- Covers the inside of a bus door leaf below its window, where knees and bags touch it.
- Datum: y from the middle of the doorway, z above the road.
- The leaf's frame is flat inside: uprights at y 16 to 66 and 580 to 630, and a rail at z 851 to 901, to whose top edge the cover may reach.
- The frame's lower rail, 30 mm deep like the uprights, lies at z 420 to 470.
- A guide channel stands out from the frame up to z = 484. A rubber safety edge covers y 616 to 630.
- Two M5 button-head screws, heads 9.5 across, sit on the upright at y = 41, z = 510 and 560. They must come out with the cover in place.
- The cabin's plastics must put out their own flame.
- The same piece should fit the left and the right leaf.
- 400 a year.

Nothing here needs a third dimension, so the lining is a flat sheet. I use 3 mm flame-retardant ABS, cut on a router, with no tool to pay for. A laser would melt its edges and drive toxic gas out of it. Flat and unhanded, it turns over to fit the opposite leaf.

It measures 594 x 413 mm. The top edge lies level with the rail's top at z = 901, so the whole rail backs it and can take the adhesive. The bottom stops at 488, 4 mm above the guide channel. Toward the safety edge it ends at y = 614, 2 mm short, so that the rubber can still be squeezed. On the other side it starts at y = 20, 4 mm in from the frame's edge. Both uprights support its sides.

On the frame alone, its bottom edge would have nothing behind it for the 514 mm between the uprights, and would be too weak there for knees and bags. Even if all 363 mm below the upper rail bent as one beam, with E = 2300 MPa, a push of 10 N would bend it by 10 x 514³ / (48 x 2300 x 363 x 3³ / 12) = 15 mm. So I ask the leaf frame's designer for an aluminium angle 40 x 25 x 3 mm, 510 mm long, bonded onto the lower rail's top with its 40 mm leg upright and flush with the inside of the frame. That leg reaches z = 510, 22 mm up behind the lining, whose bottom edge is bonded to it. Even if only 50 mm of the leg's length took a knee's push of 200 N, at its very top, it would bend by 200 x 40³ / (3 x 70000 x 50 x 3³ / 12) = 0.5 mm. The leaf doesn't have this angle yet, and must get it before the lining is made; the model below holds only the lining.

Two 12 mm holes leave 1.25 mm round each screw head, so those screws can be undone without peeling the lining off. The corners are rounded 10 mm, because a sharp one would catch clothing as the leaf slides.

CAD program (FreeCAD, mm):

```python
"""Leaf lining, drawn flat: x here is the brief's y, y here is its z, and the sheet's middle plane lies at z = 0."""

import FreeCAD as App
import Part
from FreeCAD import Vector

LAND_W = 25
WAIST_Z = 876
LEAF_BOX = (30, 50, 3)
LEAF_Y = (16, 630)
LEAF_Z = (420, 2210)
CHANNEL_Z = 484
TRAILING_EDGE = (8, 14)
BOLT_SCREWS = (90, 140)
LINING_T = 3
TABLE_Z = WAIST_Z + LAND_W

LEAF_SPAN = (LEAF_Y[0] + LEAF_BOX[1], LEAF_Y[1] - LEAF_BOX[1])
BOLT_Y = (LEAF_Y[0] + LEAF_SPAN[0]) / 2
x0, x1 = LEAF_Y[0] + 4, LEAF_Y[1] - TRAILING_EDGE[1] - 2
y0, y1 = CHANNEL_Z + 4, TABLE_Z  # the lowest 22 are for bonding to the angle that the leaf's lower rail must still get
radius = 10
thickness = LINING_T
holes = [(12, [(BOLT_Y, LEAF_Z[0] + up) for up in BOLT_SCREWS])]

part = Part.makeBox(x1 - x0, y1 - y0, thickness, Vector(x0, y0, -thickness / 2))
part = part.makeFillet(radius, [e for e in part.Edges if e.BoundBox.ZLength > thickness / 2])

for d, centres in holes:
    for x, y in centres:
        part = part.cut(Part.makeCylinder(d / 2, thickness + 2, Vector(x, y, -thickness / 2 - 1)))

result = part
Part.show(result)
```
